- Job: the fixed inner part of a spraying drone's arm, between the body and a folding joint.
- Distances are from the craft's centre, along the arm.
- Body: a hexagonal socket, 28.2 mm across flats with flats above and below, from a stop at 56 to its mouth at 160. M3 clearance holes enter from above at 80, 105 and 130.
- Fold: its inner half has a hexagonal socket of 28.1 mm across flats, from 272 to a stop at 324, with M3 clearance holes above and below at 284 and 304.
- Inside run two 4 mm power leads and a 2.5 mm signal lead. Nobody can reach in with a nut.
- Load: a rotor at 700 pulls up with 109 N at most.
- Outdoors, with pesticide spray and daily rinsing.
- 12,000 a year.

Greatest bending is at the body's mouth: 109 N x 0.54 m = 59 N m. The sockets ask for a hexagon, and 12,000 a year pays for an extrusion die, so the arm is sawn from a 6061-T6 section, 28 mm across flats, in lengths of 268 mm.

A plain 1.2 mm wall would give an M3 screw little more than two threads. A rib inside the top and bottom flats makes the metal 3.6 mm thick there, for seven threads, and needs no nuts or inserts. The ribs also lie where bending is greatest. With them the section has about 1,260 mm³, so the stress is about 47 MPa, far below yield. Between the ribs 20.8 mm stay free for the leads.

Seven M3 holes are tapped in a jig: three above for the body, and two above and two below for the fold. The arm is anodised against the spray.

CAD program (build123d, mm):

```python
"""Inner arm."""

import math
from build123d import *

ARM_SCREWS = (80, 105, 130)
HEX_AF = 28
HEX_WALL = 1.2
HEX_START = 56
HEX_RIB_W, HEX_RIB_T = 7, 3.6  # for the screws' threads
FOLD_R = 330
HINGE_SEAT = -6
HINGE_SCREWS = (-46, -26)
ADD = Mode.ADD
CUT = Mode.SUBTRACT
ALONG_X = Plane.YZ


def polar(r, angle):
    return r * math.cos(math.radians(angle)), r * math.sin(math.radians(angle))


def slope(angle):
    return math.tan(math.radians(angle))


def ring_of(r, count, start=0):
    return [polar(r, start + 360 * k / count) for k in range(count)]


def hexagon(across_flats, start=0):
    return ring_of(across_flats / math.sqrt(3), 6, start)


def mirrored(half):
    """A whole outline from its half on the +x side."""
    return half + [(-x, y) for x, y in reversed(half)]


def inset(points, by):
    """The polygon with each side moved inward."""
    area = sum(a[0] * b[1] - a[1] * b[0] for a, b in zip(points, points[1:] + points[:1]))
    result = []
    for a, b, c in zip(points[-1:] + points[:-1], points, points[1:] + points[:1]):
        m, n = (Vector(p[1] - q[1], q[0] - p[0]).normalized() * math.copysign(1, area) for p, q in ((a, b), (b, c)))
        shift = (m + n) * (by / (1 + m.dot(n)))
        result.append((b[0] + shift.X, b[1] + shift.Y))
    return result


def outline(points, z=0, corner=0, on=Plane.XY):
    with BuildSketch(on.offset(z)) as sketch:
        with BuildLine():
            Polyline(*points, close=True)
        make_face()
        if corner:
            fillet(sketch.vertices(), corner)
    return sketch.sketch


def faceted(rows, on=Plane.XY, mode=ADD):
    """Lofts flat facets through polygons with parallel sides; each row is (points, height)."""
    rings = [[on.from_local_coords((*p, z)) for p in points] for points, z in rows]
    sides = [(a[k - 1], a[k], b[k], b[k - 1]) for a, b in zip(rings, rings[1:]) for k in range(len(a))]
    add(Solid(Shell([Face(Wire.make_polygon(corners)) for corners in (rings[0], *sides, rings[-1])])), mode=mode)


def prism(points, z0, z1, draft=0, corner=0, on=Plane.XY, mode=ADD):
    """Extrudes a polygon from z0 to z1; it narrows toward z1 by the draft."""
    lean = abs(z1 - z0) * slope(draft)
    if draft and corner:
        loft([outline(points, z0, corner, on), outline(inset(points, lean), z1, max(corner - lean, 0.3), on)], ruled=True, mode=mode)
    elif draft:
        faceted([(points, z0), (inset(points, lean), z1)], on, mode)
    else:
        extrude(outline(points, z0, corner, on), z1 - z0, dir=on.z_dir, mode=mode)


def spun(profile, at=((0, 0),), on=Plane.XY, mode=ADD):
    """Revolves a profile of (radius, height) about the plane's normal, at each place."""
    solid = Solid.revolve(outline(profile, on=Plane.XZ).face(), 360, Axis.Z)
    add([solid.moved(on.location * Pos(*place)) for place in at], mode=mode)


def peg(d, z0, z1, at=((0, 0),), draft=0, on=Plane.XY, mode=ADD):
    """A round boss, or a hole, of diameter d at z0."""
    spun([(0, z0), (d / 2, z0), (d / 2 - abs(z1 - z0) * slope(draft), z1), (0, z1)], at, on, mode)


def hex_room():
    """The inside of the inner arm's section, with a rib above and below."""
    side, corner = hexagon(HEX_AF - 2 * HEX_WALL)[:2]
    quarter = [corner, (corner[0] - 1, corner[1]), (HEX_RIB_W / 2, HEX_AF / 2 - HEX_RIB_T)]
    return mirrored([(x, -y) for x, y in reversed(quarter)] + [side] + quarter)


end = FOLD_R + HINGE_SEAT
with BuildPart() as arm:
    prism(hexagon(HEX_AF), HEX_START, end, corner=2, on=ALONG_X)
    prism(hex_room(), HEX_START, end, on=ALONG_X, mode=CUT)
    peg(3, 0, HEX_AF, [(r, 0) for r in ARM_SCREWS], mode=CUT)
    peg(3, -HEX_AF, HEX_AF, [(FOLD_R + x, 0) for x in HINGE_SCREWS], mode=CUT)

result = arm.part
```
